- A small servo holds a drone's parachute hatch shut. This piece carries the servo between two cross frames.
- Datum: front face of the rear frame, and the centre line. The next frame's face is 49 mm ahead.
- The rear frame is 3 mm thick and has two slots for tabs 14 mm wide and 3 mm thick, 20 mm to each side. The front frame has no free slot.
- Servo: case 12 mm along the aircraft and 23 mm across, put in from below. Its output axis stands 9.5 mm ahead on the centre line. Two M2 screws sit 8.5 mm to the right of the axis and 19.5 mm to the left.
- The servo's arm reaches 12 mm forward. The hatch pulls down on it with 25 N, spring and a 4 g pull-up together.
- Damp air, with water draining below.
- One per aircraft, 200 a year.

A flat plate between two frames is enough, so I use 3 mm plywood, cut by laser. For the damp air it must be a waterproof-bonded grade, varnished after cutting, edges too, but left bare where glue goes. It measures 49 x 60 mm. Two tabs enter the rear frame and fix its height and side position; the front edge butts on the other frame and is glued.

The servo's opening is 12.2 x 23.2 mm, centred 5.5 mm left because the output shaft is not in the middle of the case. Two 2.4 mm holes take its screws.

The weakest section runs through that opening, where 32 mm of width remains. The 25 N acts 21.5 mm ahead of the rear frame, so the front edge carries 11 N. At the servo's screws, 39.5 mm away, that bends the plate with 433 N mm. Over a section modulus of 32 × 3²/6 = 48 mm³ this gives 9 MPa, modest for plywood.

The part in build123d (millimetres):

```python
"""Latch shelf. X runs forward, with the rear frame's front face at X = 419.5; Y runs left from the centre line; Z = 0 is halfway through the plywood."""

from build123d import *

PLY = 3
SLOT_PLAY = 0.2
BAY_FRAME_X = 418
MAIN_FRAME_X = 470
TAB = 14
TRAY_TABS = (-20, 20)
CLEAR_M2 = 2.4
LATCH_X = 429
LATCH_LUGS = (-8.5, 19.5)
LATCH_CASE = (23, 12, 22)
SHELF_HALF = 30


def notch(x0, x1, y0, y1, corner=0, mode=Mode.SUBTRACT):
    with Locations(((x0 + x1) / 2, (y0 + y1) / 2)):
        RectangleRounded(abs(x1 - x0), abs(y1 - y0), corner, mode=mode) if corner else Rectangle(abs(x1 - x0), abs(y1 - y0), mode=mode)


def slot(x, y, wide, high):
    """An opening for a piece of this size, with SLOT_PLAY added to its width and height."""
    notch(x - (wide + SLOT_PLAY) / 2, x + (wide + SLOT_PLAY) / 2, y - (high + SLOT_PLAY) / 2, y + (high + SLOT_PLAY) / 2)


def holes(diameter, *places):
    with Locations(*places):
        Circle(diameter / 2, mode=Mode.SUBTRACT)


aft, fore = BAY_FRAME_X + PLY / 2, MAIN_FRAME_X - PLY / 2
with BuildPart() as part:
    with BuildSketch():
        notch(aft, fore, -SHELF_HALF, SHELF_HALF, mode=Mode.ADD)
        for y in TRAY_TABS:
            notch(aft - PLY, aft, y - TAB / 2, y + TAB / 2, mode=Mode.ADD)
        slot(LATCH_X, sum(LATCH_LUGS) / 2, LATCH_CASE[1], LATCH_CASE[0])
        holes(CLEAR_M2, *((LATCH_X, y) for y in LATCH_LUGS))
    extrude(amount=PLY / 2, both=True)

result = part.part
```
